A microscope objective is focused by sliding its sleeve 2 mm each way along a fixed mount. This part joins the sleeve to the focus screw and keeps the sleeve from turning, because a bar on the lens must stay level within 0.2°.

Positions are from the sleeve's axis, all at its height:

- Sleeve tail: 21.47 in diameter, to be gripped at any angle.
- Guide pin: 4 in diameter, 22 to the side, standing 8 out of the mount.
- Return spring: 5.5 in diameter, 34 to the side, pushing away from the mount with 8 to 12 N.
- Focus screw: a hardened ball tip, 46 to the side, pushing back toward the mount.
- The part's front face is 2 from the mount at mid-travel and is the forward stop.
- A floor lies 14 below the axis.
- Needed: 60 a year, in a dark optical space.

All four neighbours lie in one line, so a flat bar does the job: 65 × 30 × 8, milled from 6061 and black anodised against stray light.

The 21.5 bore slips over the tail. An M3 set screw from above locks it once the bar is level. I leave 6.25 of metal over the bore for that thread and only 2.25 below, which keeps the part 1 mm off the floor.

The guide is a slot, 6.5 long and 4.05 wide. Its length points at the sleeve, so the pin stops rotation without fighting the bore for position. Play of 0.05 at 22 mm is 0.13°.

A pocket 3 deep keeps the spring in place. A ball tip would dent aluminium, so a reamed hole takes a hardened 4 mm dowel as its pad. At full rearward travel the guide pin still reaches 4 mm into the slot.

The model, in build123d:

```python
"""Focus lug. Is locked on the sleeve's tail with the bar level; its spring holds it against the focus screw.

The sleeve's axis runs along y, at x = 0 and z = 234; the mount's face toward the lug is at y = 146, and the lug is drawn at mid-travel."""

from itertools import product as combinations
from types import SimpleNamespace as Sizes
from build123d import *

PITCH = {2: 0.4, 3: 0.5, 4: 0.7, 5: 0.8, 6: 1, 10: 1.5}
RUN_ON = {"through": 0, "flat": 1.6, "blind": 3}  # pitches of core hole under a thread
LEAD_IN = 0.4
PRESS = 0.02  # holes for dowels and bushes are reamed this much under size
DOWEL = Sizes(d=4, length=16, hole=9, short=10)  # the short one is the focus screw's pad
BEAM_Z = 234
MOUNT = Sizes(half=42, y=(118, 146), bore=24, foot_x=26, dowel=(36, 124))
SLEEVE = Sizes(front=112, collar=(26, 4), tail=21.5, play=0.03, end=172, rms=20.32, rms_pitch=0.706, bore=16, focus=2)  # RMS objective thread
LUG = Sizes(t=8, x=(-14, 51), z=(221, 251), guide_x=22, guide_slot=(6.5, 4.05), spring_x=34, spring_seat=(6, 3), pad_x=46)  # keeps the sleeve from turning, so that the bar stays level
UP = (0, 0, 1)
FRONT = (0, -1, 0)
BACK = (0, 1, 0)
CUT = Mode.SUBTRACT
STANDING, HANGING = (Align.CENTER, Align.CENTER, Align.MIN), (Align.CENTER, Align.CENTER, Align.MAX)


def on(out, x, y, z):
    """Places on a face that looks along out; a coordinate may be a tuple, for a pattern."""
    spread = [v if isinstance(v, (tuple, list)) else (v,) for v in (x, y, z)]
    return [Location(Plane(origin=point, z_dir=out)) for point in combinations(*spread)]


def sunk(places, depth):
    return [place * Pos(0, 0, -depth) for place in places]


def opposite(places):
    """The same places, on the face that lies against theirs."""
    return [place * Rot(180, 0, 0) for place in places]


def slab(x, y, z, corner=0, along=Axis.Z, mode=Mode.ADD):
    """A block between two values of each coordinate, with its edges along one axis rounded."""
    (x0, x1), (y0, y1), (z0, z1) = sorted(x), sorted(y), sorted(z)
    block = Solid.make_box(x1 - x0, y1 - y0, z1 - z0, Plane((x0, y0, z0)))
    add(block.fillet(corner, block.edges().filter_by(along)) if corner else block, mode=mode)


def rod(places, d, span, mode=Mode.ADD):
    with Locations([place * Pos(0, 0, min(span)) for place in places]):
        Cylinder(d / 2, abs(span[1] - span[0]), align=STANDING, mode=mode)


def drill(places, d, depth, end="through"):
    """Holes that go "through" or end "flat" or "blind", in the drill's point; fits are "reamed" through, blind for a "dowel", or "bored"."""
    rod(places, d, (-depth, 0), CUT)
    if end in ("blind", "dowel"):
        with Locations(sunk(places, depth)):
            Cone(0, d / 2, 0.3 * d, align=HANGING, mode=CUT)


def tap(places, d, depth, end="blind", pitch=None):
    """Tapped holes, with the core hole that runs on under the thread."""
    pitch = pitch or PITCH[d]
    rod(places, d, (-depth, 0), CUT)
    if RUN_ON[end]:
        rod(places, round((d - pitch) * 20) / 20, (-depth - RUN_ON[end] * pitch, 0), CUT)


def lead_in(places, d):
    """The chamfer at the mouth of a bore that takes another piece."""
    with Locations(places):
        Cone(d / 2 - LEAD_IN, d / 2 + LEAD_IN, 2 * LEAD_IN, align=HANGING, mode=CUT)


def dowel_holes(places, fit, through=None):
    drill(places, DOWEL.d + fit, through or DOWEL.hole, "reamed" if through else "dowel")


FRONT_VIEW = Plane.XZ
LUG_Y = (MOUNT.y[1] + SLEEVE.focus, MOUNT.y[1] + SLEEVE.focus + LUG.t)
LUG_PAD = on(BACK, LUG.pad_x, LUG_Y[1], BEAM_Z)
LUG_LOCK = on(UP, 0, sum(LUG_Y) / 2, LUG.z[1])

with BuildPart() as lug:
    slab(LUG.x, LUG_Y, LUG.z, corner=3, along=Axis.Y)
    with BuildSketch(FRONT_VIEW.offset(-LUG_Y[0])), Locations((LUG.guide_x, BEAM_Z)):
        SlotOverall(*LUG.guide_slot)
    extrude(amount=-LUG.t, mode=CUT)
    drill(on(FRONT, 0, LUG_Y[0], BEAM_Z), SLEEVE.tail, LUG.t + 0.5, "bored")
    lead_in(on(FRONT, 0, LUG_Y[0], BEAM_Z), SLEEVE.tail)
    drill(on(FRONT, LUG.spring_x, LUG_Y[0], BEAM_Z), *LUG.spring_seat, "flat")
    dowel_holes(opposite(sunk(LUG_PAD, LUG.t)), -PRESS, LUG.t)
    tap(LUG_LOCK, 3, LUG.z[1] - BEAM_Z - SLEEVE.tail / 2 + 0.5, "through")

result = lug.part
```
